The grey waist band of a lobby robot needs a support under each side, 1,000 a year. Measure from the deck's top and from the front one of two M4 studs; the second stands 255 mm behind it, in line. The band's underside slopes up 23° toward the rear. Its screw holes for M4 lie 33, 85 and 137 mm behind the front stud, where the underside is 175, 197 and 219 mm high, and the screws enter square to the slope from above, with nobody able to hold a nut below. Across, there is room from 20 mm inward to 16 mm outward of the studs' line. A hand may press down on the band with 30 N. Dry, indoor use.

The support must carry a slope from a flat deck. A single strip of 2 mm DC01 steel, laser-cut, bent and zinc plated, makes feet, legs and sloping top in one piece. It is 24 mm wide, inside the room given.

The front leg is upright. The rear leg leans, with its heel 85 mm behind its top, to reach the rear stud. A hand's 30 N at the middle screw bends the top with 30 × 152 / 4 = 1,140 N mm; over the 12.4 mm³ left beside the hole that is 92 MPa, below the steel's yield.

The top follows the band's 23°, so the band lies flat on it. Three M4 clinch nuts pressed in from below take the screws without a spanner. Each foot has a 4.5 mm hole for its stud, and both nuts are reached from above.

The model, in CadQuery:

```python
"""Cover bridge.

z = 0 is the deck's top and x = 0 the studs' line; y runs to the rear, with the front stud at y = -177.
WAIST_Z, WAIST_TOP and BAND_Z are heights over the robot's floor, which lies 255 under the deck's top.
"""

import math
import cadquery as cq


def sin(degrees):
    return math.sin(math.radians(degrees))


def cos(degrees):
    return math.cos(math.radians(degrees))


def tan(degrees):
    return math.tan(math.radians(degrees))


CLEAR = {2.5: 2.9, 3: 3.4, 4: 4.5, 5: 5.5, 6: 6.6, 8: 9}  # clearance holes, ISO 273 medium
CLINCH = {3: (4.2, 6.3, 1.5), 4: (5.4, 7.9, 2), 5: (6.4, 8.7, 2), 6: (8.7, 11, 4)}  # self-clinching nuts: hole, body, height
WAIST_Z = 252
BAND_Y = -260
BAND_Z = 381
BAND_SLOPE = 23
BAND = cq.Plane((0, BAND_Y, BAND_Z), (1, 0, 0), (0, -sin(BAND_SLOPE), cos(BAND_SLOPE)))
BRIDGE_W, BRIDGE_T, BRIDGE_ENDS, BRIDGE_SPLAY, BRIDGE_FOOT, BRIDGE_SCREWS = 24, 2, (-162, -22), 85, 24, (-144, -92, -40)
BRIDGE_FEET = (BRIDGE_ENDS[0] - BRIDGE_FOOT + 9, BRIDGE_ENDS[1] + BRIDGE_SPLAY + BRIDGE_FOOT - 9)
DECK_T = 3
WAIST_TOP = WAIST_Z + DECK_T


def bent(thickness, width, *corners):
    """A bent sheet about its middle line in y and z; the inside radius is one thickness."""
    points = [cq.Vector(0, y, z) for y, z in corners]
    normals = [cq.Vector(1, 0, 0).cross((b - a).normalized()) for a, b in zip(points, points[1:])]
    mitres = [(m + n) * (1 / (1 + m.dot(n))) for m, n in zip(normals, normals[1:])]
    offsets = [n * (thickness / 2) for n in [normals[0], *mitres, normals[-1]]]
    outline = [p + o for p, o in zip(points, offsets)] + [p - o for p, o in zip(points, offsets)][::-1]
    sheet = (
        cq.Workplane("YZ", origin=(-width / 2, 0, 0))
        .polyline([(p.y, p.z) for p in outline])
        .close()
        .extrude(width)
    )
    for i in range(1, len(points) - 1):
        turn = 1 if normals[i - 1].cross(normals[i]).x > 0 else -1
        inside = points[i] + offsets[i] * turn
        outside = points[i] - offsets[i] * turn
        sheet = sheet.edges(cq.selectors.NearestToPointSelector(inside.toTuple())).fillet(thickness)
        sheet = sheet.edges(cq.selectors.NearestToPointSelector(outside.toTuple())).fillet(2 * thickness)
    return sheet


def top(y):
    """The height of the sheet's middle line under the band."""
    return BAND_Z - WAIST_TOP + (y - BAND_Y) * tan(BAND_SLOPE) - BRIDGE_T / 2 / cos(BAND_SLOPE)


(front, back), heel = BRIDGE_ENDS, BRIDGE_ENDS[1] + BRIDGE_SPLAY
bridge = bent(
    BRIDGE_T,
    BRIDGE_W,
    (front - BRIDGE_FOOT, BRIDGE_T / 2),
    (front, BRIDGE_T / 2),
    (front, top(front)),
    (back, top(back)),
    (heel, BRIDGE_T / 2),
    (heel + BRIDGE_FOOT, BRIDGE_T / 2),
)
foot_holes = (
    cq.Workplane("XY")
    .pushPoints([(0, y) for y in BRIDGE_FEET])
    .circle(CLEAR[4] / 2)
    .extrude(4, both=True)
)
band_holes = (
    cq.Workplane(BAND)
    .pushPoints([(0, (y - BAND_Y) / cos(BAND_SLOPE)) for y in BRIDGE_SCREWS])
    .circle(CLINCH[4][0] / 2)
    .extrude(8, both=True)
    .translate((0, 0, -WAIST_TOP))
)

result = bridge.cut(foot_holes).cut(band_holes)
```
